Datum: rotor axis at x = 0, tube axis at z = 0.
- Fixes a drone's motor to the end of its arm and houses the motor's controller.
- Arm tube: 29.9 mm diameter, along x, ending at x = −46. A pilot hole on its top at x = −68 sets the pod's angle round the tube, with the rotor axis upright.
- Motor base on top: 84 mm diameter, seated at z = 8, with a rim of 80.9 mm bore hanging 1.4 mm lower.
- Cooling disc below: 77 mm diameter, 2.5 mm thick, underside at z = −9.
- Four M3 screws on a 34.5 mm radius, at 45° to x, join disc, pod and base.
- Controller: 73 mm round board with an 11 mm notch round each of these screws, top at z = −2.9, to be held down on a springy pad.
- Its lead's plug, 15.6 × 8.2 mm, must pass into the tube.
- Loads: 117 N upward, 3.5 N·m about the rotor axis.
- Rain; 3,000 yearly.

Base and disc already close top and bottom, so the pod is a ring with a tube clamp on its side. Moulded glass-filled nylon makes both in one shot; the tube's seat is then milled to 30 mm.

The ring's wall is 3.4 mm thick, and its top edge steps in under the base's rim so that rain drips past the joint. Four bosses carry the screws straight through. Three ledges reach 2 mm over the board's edge and press it onto its pad.

The clamp holds 40 mm of tube. It is slit underneath and closed by two M3 bolts. A small hole on top takes the screw that keeps the pod from turning on the tube.

The neck between clamp and ring sees 117 N × 42 mm = 4.9 N·m, about 5 MPa. It flares into the ring toward the rear bosses. A window of 27 × 9 mm through it lets the plug pass.

CAD program (build123d, mm):

```python
"""Pod. The ring round the controller, between motor base and heat sink, and the tube's clamp."""

import math
from build123d import *

ROTOR_R = 702
DRAFT, FINE_DRAFT, LEAD_IN = 1, 0.6, 0.5
M3_HOLE = 3.4
OUTER_D = 30
OUTER_TO = 656
PILOT = 2.3
POD_D, POD_LOW, POD_TOP, POD_LIP, POD_SCREW_R, POD_BOSS = 84, -9, 8, 1.5, 34.5, 9
SINK_D = 77
SINK_T = 2.5
CLAMP_D, CLAMP_FROM, CLAMP_TO = 36, -86, -43.5
EAR_LOW, EAR_HALF, SLIT, PINCH_X, PINCH_Z, LOCK_X, LOCK_Z = -26, 6, 3, (-80, -64), -22, -68, 19
NECK_W, WINDOW_W, WINDOW_Z = 35, 27, (-5, 4)  # the arm's XT60 plug passes the window
NECK_ANGLE = 125  # the neck's flanks flare into the ring as far as its rear bosses
NECK_CORES, NECK_CORE_D, NECK_CORE_L = [(-39.5, y, POD_LOW) for y in (-17, 17)], 3, 11
ESC_Z = -4.5
ESC_T = 1.6
ESC_TOP, LEDGE_ANGLES, LEDGE_R, LEDGE_W, LEDGE_T = ESC_Z + ESC_T, (0, 112, 248), 34.5, 8, 2.5  # they hold the controller on its pad
UP = (Align.CENTER, Align.CENTER, Align.MIN)
X, Y, Z = Vector(1, 0, 0), Vector(0, 1, 0), Vector(0, 0, 1)
CUT = Mode.SUBTRACT


def slope(degrees):
    return math.tan(math.radians(degrees))


def polar(r, degrees):
    return r * math.cos(math.radians(degrees)), r * math.sin(math.radians(degrees))


def at(point, way=Z):
    """A place at point whose Z looks along way."""
    return Plane(Vector(point), z_dir=way).location


def outline(plane, points):
    with BuildSketch(plane) as sketch:
        Polygon(*points, align=None)
    return sketch.sketch


def oblong(plane, x0, y0, x1, y1, radius=0):
    with BuildSketch(plane) as sketch, Locations(((x0 + x1) / 2, (y0 + y1) / 2)):
        RectangleRounded(abs(x1 - x0), abs(y1 - y0), radius) if radius else Rectangle(abs(x1 - x0), abs(y1 - y0))
    return sketch.sketch


def peg(start, way, d, length, draft=0, mode=Mode.ADD):
    """A round boss or hole from start along way; draft narrows it."""
    with Locations(at(start, way)):
        if draft:
            Cone(d / 2, d / 2 - length * slope(draft), length, align=UP, mode=mode)
        else:
            Cylinder(d / 2, length, align=UP, mode=mode)


def bolt_hole(start, way, length):
    """An M3 clearance hole through a moulded boss: drafted, but for the land under the head."""
    peg(start, way, M3_HOLE + 0.7, length - 3, DRAFT, CUT)
    peg(start, way, M3_HOLE, length, mode=CUT)


def lead_in(start, way, d, size=LEAD_IN):
    peg(start, way, d + 2 * size, size + 0.2, 45, CUT)


def turned(points, mode=Mode.ADD):
    """Revolves (radius, z) about Z."""
    revolve(outline(Plane.XZ, points), Axis.Z, mode=mode)


def turned_along(points, arc=360, mode=Mode.ADD, start=0):
    """Revolves (x, radius) about X, beginning start degrees round from +Y."""
    revolve(outline(Plane.XY.rotated((start, 0, 0)), points), Axis.X, arc, mode=mode)


POD_SCREWS = [polar(POD_SCREW_R, 45 + 90 * k) for k in range(4)]
POD_SEAT = OUTER_TO - ROTOR_R


def pod_core():
    """The clamp's bore as moulded, and the window through which the leads reach the controller."""
    with BuildPart() as core:
        peg((CLAMP_FROM, 0, 0), X, OUTER_D - 0.4, POD_SEAT - CLAMP_FROM - 0.3, FINE_DRAFT)
        extrude(oblong(Plane.YZ.offset(POD_SEAT - 1), -WINDOW_W / 2, WINDOW_Z[0], WINDOW_W / 2, WINDOW_Z[1], 2.5), 13, taper=DRAFT)
    return core.part


moulded = False

r, step, floor, room = POD_D / 2, POD_TOP - POD_LIP, POD_LOW + SINK_T, SINK_D / 2 + 0.1
with BuildPart() as pod:
    turned([(0, POD_LOW + 1.2), (room + 0.7, POD_LOW + 1.2), (r - 0.25, POD_LOW + 4), (r, 0), (r - 0.25, step), (r - 1.7, step), (r - 1.8, POD_TOP), (0, POD_TOP)])
    turned_along([(CLAMP_FROM, 0), (CLAMP_FROM, CLAMP_D / 2 - 0.6), (CLAMP_FROM + 1, CLAMP_D / 2), (CLAMP_TO - 2.5, CLAMP_D / 2), (CLAMP_TO - 0.7, CLAMP_D / 2 - 2),
                  (CLAMP_TO, 0)])
    neck = [(POD_SEAT, NECK_W / 2), (POD_SEAT, -NECK_W / 2), polar(room, -NECK_ANGLE), polar(room, NECK_ANGLE)]
    for side, height in ((1, step - 0.2), (-1, -POD_LOW - 1.5)):
        extrude(outline(Plane((0, 0, 0), x_dir=X, z_dir=Z * side), neck), height, taper=DRAFT)
    for spot in NECK_CORES:
        peg(spot, Z, NECK_CORE_D, NECK_CORE_L, DRAFT, CUT)
    with BuildPart():
        ear = EAR_HALF - (PINCH_Z + 12) * slope(DRAFT)
        extrude(oblong(Plane((0, 0, -12), x_dir=X, z_dir=-Z), CLAMP_FROM + 0.3, -ear, POD_SEAT + 1, ear), -EAR_LOW - 12, taper=DRAFT)
        extrude(outline(Plane.XZ, [(CLAMP_FROM - 1, -10), (CLAMP_FROM - 1, EAR_LOW + 3), (CLAMP_FROM + 3, EAR_LOW), (POD_SEAT - 11, EAR_LOW), (POD_SEAT - 1, -14),
                                   (POD_SEAT - 1, -10)]), 10, both=True, mode=Mode.INTERSECT)
    peg((LOCK_X, 0, OUTER_D / 2 - 1), Z, 9, LOCK_Z - OUTER_D / 2 + 1, 10)
    with BuildPart(mode=CUT):
        turned([(0, POD_LOW), (room, POD_LOW), (room, ESC_TOP), (room + 0.2, POD_TOP), (0, POD_TOP)])
        for a in LEDGE_ANGLES:
            extrude(oblong(Plane.XY.offset(ESC_TOP).rotated((0, 0, a)), LEDGE_R, -LEDGE_W / 2, r, LEDGE_W / 2), LEDGE_T, taper=2, mode=CUT)
        for x, y in POD_SCREWS:
            peg((x, y, floor), Z, POD_BOSS + 0.6, POD_TOP - floor, DRAFT, CUT)
    for x, y in POD_SCREWS:
        bolt_hole((x, y, POD_TOP), -Z, POD_TOP - floor)
    add(pod_core(), mode=CUT)
    extrude(oblong(Plane.XY.offset(EAR_LOW), CLAMP_FROM - 2, -SLIT / 2, POD_SEAT - 4, SLIT / 2), 14, taper=DRAFT, mode=CUT)
    if not moulded:
        peg((CLAMP_FROM, 0, 0), X, OUTER_D, POD_SEAT - CLAMP_FROM, mode=CUT)
        lead_in((CLAMP_FROM, 0, 0), X, OUTER_D)
        for x in PINCH_X:
            peg((x, -10, PINCH_Z), Y, M3_HOLE, 20, mode=CUT)
        peg((LOCK_X, 0, 0), Z, PILOT, LOCK_Z, mode=CUT)

result = pod.part
```
